Two joints of a palletizing robot each end their travel against a pin that stands out of a casting. The seat is a 50 mm bore, 94 mm long and open at the back, where there is room for a head. An M12 set screw with an 8.5 mm dog enters from the side, 80 mm behind the front mouth. In front, a polyurethane sleeve of 49 mm bore and 88 mm length covers the pin. The blow lands about 64 mm beyond the mouth. The pin must bear 61 kN there without yielding, yet in a crash it must bend and spare the castings. A fitter then replaces it from behind with the robot standing. Yearly need: 200.

This pin is a fuse, so it wants a ductile steel with a known yield point: S355, left unhardened. At 61 kN the bending stress in 50 mm is 61,000 x 64 / 12,270 = 318 MPa, just under yield. A 45 mm pin would see 436 MPa and yield at that load. Fully plastic, the 50 mm pin gives way at about 110 kN.

It is turned from bar, 190 mm long, with 90 mm standing out to carry the sleeve. The body is 49.96 mm, so it slides into its seat, and a 56 mm head stops it at the back.

A groove 11 mm wide and 3 mm deep takes the screw's dog. It lies deep in the seat, away from the bending at the mouth. An M12 thread in the head takes a puller. The bent end has to be sawn off first.

The part in OpenSCAD (millimetres):

```openscad
// Stop pin. Of ductile steel: in a crash it takes the energy by bending before its seat yields. The bent end is then sawn off, and the rest drawn out backward.

$fn = 96;

STOP_LENGTH = 90;
STOP_PIN = 50;
STOP_SEATED = 94;
STOP_LOCK = 80;
SLIP = 0.04;
LOCK_GROOVE = [11, 3];  // width, depth

PITCH = 1.75;  // M12
DRILL_POINT = tan(31);
PULLER = [12, 20];  // thread diameter, depth

HEAD = [STOP_PIN + 6, 6];  // diameter, height
LEAD = 1.5;
foot = -STOP_SEATED - HEAD[1];
eps = 0.01;


// The shaft with its outer corners chamfered.
module stop_pin_line() {
    head = HEAD[0] / 2;
    pin = (STOP_PIN - SLIP) / 2;
    rotate_extrude()
        polygon([
            [0, foot],
            [head - LEAD, foot],
            [head, foot + LEAD],
            [head, -STOP_SEATED - LEAD],
            [head - LEAD, -STOP_SEATED],
            [pin, -STOP_SEATED],
            [pin, STOP_LENGTH - LEAD],
            [pin - LEAD, STOP_LENGTH],
            [0, STOP_LENGTH]
        ]);
}

// The groove for a lock screw's dog.
module dog_groove(level, d) {
    root = d - 2 * LOCK_GROOVE[1];
    translate([0, 0, level - LOCK_GROOVE[0] / 2])
        difference() {
            cylinder(d = 2 * root, h = LOCK_GROOVE[0]);
            translate([0, 0, -1])
                cylinder(d = root, h = LOCK_GROOVE[0] + 2);
        }
}

// A tapped hole that runs up from z = 0, with its pilot drilled deeper.
module tapped(d, depth, pitch) {
    r = d / 2;
    pilot = round((d - pitch) * 20) / 40;
    end = depth + 3 * pitch;
    rotate_extrude()
        polygon([
            [0, -eps],
            [r, -eps],
            [r, depth],
            [pilot, depth],
            [pilot, end],
            [0, end + pilot * DRILL_POINT]
        ]);
}


difference() {
    stop_pin_line();
    dog_groove(-STOP_LOCK, STOP_PIN);
    translate([0, 0, foot])
        tapped(PULLER[0], PULLER[1], PITCH);
}
```
